A conveyor's level infeed hangs from a hinge between two side rails. Design the far one.

- x runs from the hinge axis toward the tail, z up, u inward from the rail's outer face.
- A wheel needs the room up to x 61. At x 493 a block follows flush, 25 mm thick, z -78 to 107, with M6 screws and 8 mm pins at u 19, z ±32.
- Belt edges at u 12.5: z ±40 to ±42; on other rails, down to -48.
- Outside: hinge plate, M6 at x 82 and 174, z 80 and -20.
- Inside: cross bars, M6 at x 212, 248, 422, 458, z 0; guard, M6 at x 106, z 75.
- Below: pan, M6 at x 463, u 10.
- Standard 8 mm T-slots on top and outside at z 0, the latter with a flush cover 15 x 1.
- Moment at the hinge: 125 N m.
- 300 a year. Other rails take 5 m more of this section per machine.

Belt grooves, T-slots and screw ports all run lengthwise, so one extrusion can contain them. With the other rails, a machine uses about 5.5 m, or 1,640 m a year, which carries the die. I use 6063, saw it to 430 mm and drill it.

The walls are 2.5 mm thick. The outer wall alone, less its holes, has a section modulus of about 12,800 mm³, so 125 N m stresses it by 10 MPa.

The grooves start 10 mm from the outside, 2.5 mm beyond the belt's edge. The upper one leaves 3 mm above the belt, so only thin scrap gets in.

The cross bars' screws enter through 12 mm openings in the outer slot. Two ribs behind its floor bear their heads, and the slot's cover hides them.

A 2.5 mm wall would hold only two and a half turns of M6, so plate, guard and pan get 9 mm holes for rivet nuts. The end ports are thick enough to tap, 24 mm deep.

The model, in build123d:

```python
"""Infeed rail far."""

import math
from build123d import *

BEND_MAX = 45
RAIL_W, RAIL_UP, RAIL_DOWN = 25, 107, 78
WALL = 2.5  # of all extrusions
WEB = 10  # what stands beside the belt's edge
RIB_GAP = 9.5  # two ribs behind the side slot bear the cross screws' heads
GROOVE_LO, GROOVE_HI = 39, 45  # the belt's edges run in a groove, above and below
RETURN_GROOVE = 50  # the lower one is wide enough for the return run at every bend of the head
PORT_U = 19
PORT_Z = 32
DOWEL_D = 8
DOWEL_SEAT = 6.5
RAIL_TAP = 24
NUT_HOLE, SINK_D, SINK = 9, 10.5, 0.6
MOUTH = 8.2
SIDE_SLOT = (4.5, 20, 12.25, 11)  # slot I8: lip, width under it, depth, width of the floor
TOP_SLOT = (2.2, 16.5, 9, 9)  # slot B8
STRIP_W = 15
STRIP_T = 1
INFEED_RAIL = (63, 493)
CROSS_PORTS = 36
INFEED_CROSS = (230, 440)
PAN_L = 620
PAN_U, PAN_HOLES = 10, (400, 605)
TROUGH_X = (-59, 14)
ROLLER_D = 80
ROLLER_R = ROLLER_D / 2
WHEEL_D = 60
BELT_T = 2
WHEEL_Z = ROLLER_R + BELT_T + WHEEL_D / 2
RETURN_X = math.ceil(WHEEL_Z * math.tan(math.radians(BEND_MAX / 2)))  # the return wheels stay on the bisector of the sharpest crest
KNEE_SCREWS = [(x, z) for x in (82, 174) for z in (80, -20)]
BRAKE_D = 23
SPRING_SEAT = 0.9
SPRING_POCKET = (BRAKE_D + 0.5, SIDE_SLOT[0] + SPRING_SEAT + 1)
INFEED_CHEEK_SCREW = (106, 75)
TAIL_END = 683
SIDES = (-1, 1)


def span(x0, x1, y0, y1, radius=0, mode=Mode.ADD):
    """A rectangle by its edges, in the open sketch."""
    with Locations(((x0 + x1) / 2, (y0 + y1) / 2)):
        if radius:
            RectangleRounded(abs(x1 - x0), abs(y1 - y0), radius, mode=mode)
        else:
            Rectangle(abs(x1 - x0), abs(y1 - y0), mode=mode)


def outline(*points, mode=Mode.ADD):
    """A polygon in the open sketch."""
    area = sum(a[0] * b[1] - a[1] * b[0] for a, b in zip(points, points[1:] + points[:1]))
    Polygon(*(points if area > 0 else points[::-1]), align=None, mode=mode)


def discs(spots, d, mode=Mode.SUBTRACT):
    with Locations(*spots):
        Circle(d / 2, mode=mode)


def round_x(spots, d, x0, x1, mode=Mode.SUBTRACT):
    """Holes (or bosses) along x at the (y, z) spots, in the open part."""
    with Locations(*[((x0 + x1) / 2, y, z) for y, z in spots]):
        Cylinder(d / 2, abs(x1 - x0), rotation=(0, 90, 0), mode=mode)


def round_y(spots, d, y0, y1, mode=Mode.SUBTRACT):
    with Locations(*[(x, (y0 + y1) / 2, z) for x, z in spots]):
        Cylinder(d / 2, abs(y1 - y0), rotation=(90, 0, 0), mode=mode)


def turned(*profile):
    """A body of revolution about z, from (diameter, z) corners."""
    with BuildPart() as body:
        with BuildSketch(Plane.XZ):
            outline(*[(d / 2, z) for d, z in profile])
        revolve(axis=Axis.Z)
    return body.part


def t_slot(lip, width, depth, floor):
    """Corners (depth, across) of a T-slot."""
    half = [(-1, MOUTH / 2), (lip, MOUTH / 2), (lip, width / 2), (depth - (width - floor) / 2, width / 2), (depth, floor / 2)]
    return half + [(d, -a) for d, a in half[::-1]]


RAIL_PORTS = [(PORT_U, s * PORT_Z) for s in SIDES]
INFEED_PAN, HEAD_PAN = TAIL_END - PAN_L, TROUGH_X[0] - 3 - RETURN_X - PAN_L  # where each begins
INFEED_PAN_SCREWS, HEAD_PAN_SCREWS = ([start + x for x in PAN_HOLES] for start in (INFEED_PAN, HEAD_PAN))


def rail_section():
    """In (u, z): side wall, box with the slot and lower skirt, joined by the necks beside the belt."""
    slot_half, slot_back, boss = SIDE_SLOT[1] / 2 + WALL, SIDE_SLOT[2] + WALL, RAIL_W - PORT_U
    grooves = list(zip(SIDES, (RETURN_GROOVE, GROOVE_HI)))
    with BuildSketch() as rooms:
        span(WALL, RAIL_W - WALL, WALL - RAIL_DOWN, RAIL_UP - TOP_SLOT[2] - WALL)
        span(0, slot_back, -slot_half, slot_half, mode=Mode.SUBTRACT)
        for s in SIDES:
            span(0, RAIL_W, s * RIB_GAP / 2, s * (RIB_GAP / 2 + WALL), mode=Mode.SUBTRACT)
        for s, edge in grooves:
            span(WEB - WALL, 2 * RAIL_W, s * (GROOVE_LO - WALL), s * (edge + WALL), 2, Mode.SUBTRACT)
            span(PORT_U - boss, 2 * RAIL_W, s * (PORT_Z - boss), s * GROOVE_HI, 5, Mode.SUBTRACT)
    with BuildSketch() as section:
        span(0, RAIL_W, -RAIL_DOWN, RAIL_UP, 1)
        add(rooms.sketch, mode=Mode.SUBTRACT)
        for s, edge in grooves:
            span(WEB, 2 * RAIL_W, s * GROOVE_LO, s * edge, 1, Mode.SUBTRACT)
        outline(*t_slot(*SIDE_SLOT), mode=Mode.SUBTRACT)  # slot I8
        span(-1, STRIP_T, -STRIP_W / 2 - 0.2, STRIP_W / 2 + 0.2, mode=Mode.SUBTRACT)  # the strip lies flush
        outline(*[(RAIL_W / 2 + a, RAIL_UP - d) for d, a in t_slot(*TOP_SLOT)], mode=Mode.SUBTRACT)  # slot B8
        discs(RAIL_PORTS, 5)
    return section.sketch


def dowel_seats(end, way):
    """Drilled round the screw ports from the joint face at x = end, in the open part."""
    with Locations(*[Plane((end, u, z), z_dir=(way, 0, 0)) for u, z in RAIL_PORTS]):
        add(turned((0, 0), (DOWEL_D, 0), (DOWEL_D, DOWEL_SEAT), (0, DOWEL_SEAT + 0.3 * DOWEL_D)), mode=Mode.SUBTRACT)


def cross_screws(places):
    return [(x + s * CROSS_PORTS / 2, 0) for x in places for s in SIDES]


def rail(ends, cross, tapped, outer_nuts=(), inner_nuts=(), pan_nuts=(), floor=(), springs=(), reamed=()):
    with BuildPart() as bar:
        extrude(Plane.YZ.offset(ends[0]) * rail_section(), amount=ends[1] - ends[0])
        for x in tapped:
            round_x(RAIL_PORTS, 6, x - RAIL_TAP, x + RAIL_TAP)
            dowel_seats(x, 1 if x == ends[0] else -1)
        round_y(cross_screws(cross), 6.6, 0, RAIL_W)
        round_y(cross_screws(cross), 12, 0, SIDE_SLOT[0] + 1)  # for the heads under the strip
        for x, z in springs:  # for the release springs
            d, depth = SPRING_POCKET
            add(Pos(x, 0, z) * Rot(-90, 0, 0) * turned((0, 0), (d, 0), (d, depth), (0, depth + 0.3 * d)), mode=Mode.SUBTRACT)
        for at, d, depth in reamed:
            round_y([at], d, 0, depth)
        for x, d in floor:
            round_y([(x, 0)], d, 0, SIDE_SLOT[2] + WALL + 3)
        seat = turned((0, 0), (SINK_D, 0), (SINK_D, SINK), (NUT_HOLE, SINK + 0.45), (NUT_HOLE, WALL), (0, WALL))  # M6 rivet nuts, sunk flush
        for spots, u, turn in ((outer_nuts, 0, -90), (inner_nuts, RAIL_W, 90)):
            for x, z in spots:
                add(Pos(x, u, z) * Rot(turn, 0, 0) * seat, mode=Mode.SUBTRACT)
        for x in pan_nuts:
            add(Pos(x, PAN_U, -RAIL_DOWN) * seat, mode=Mode.SUBTRACT)
    return bar.part


def make_infeed_rail_near():
    return rail(INFEED_RAIL, INFEED_CROSS, INFEED_RAIL[1:], KNEE_SCREWS, [INFEED_CHEEK_SCREW], INFEED_PAN_SCREWS[:1])


near = make_infeed_rail_near()

with BuildPart() as other:
    mirror(near, about=Plane.XZ)

result = other.part
```
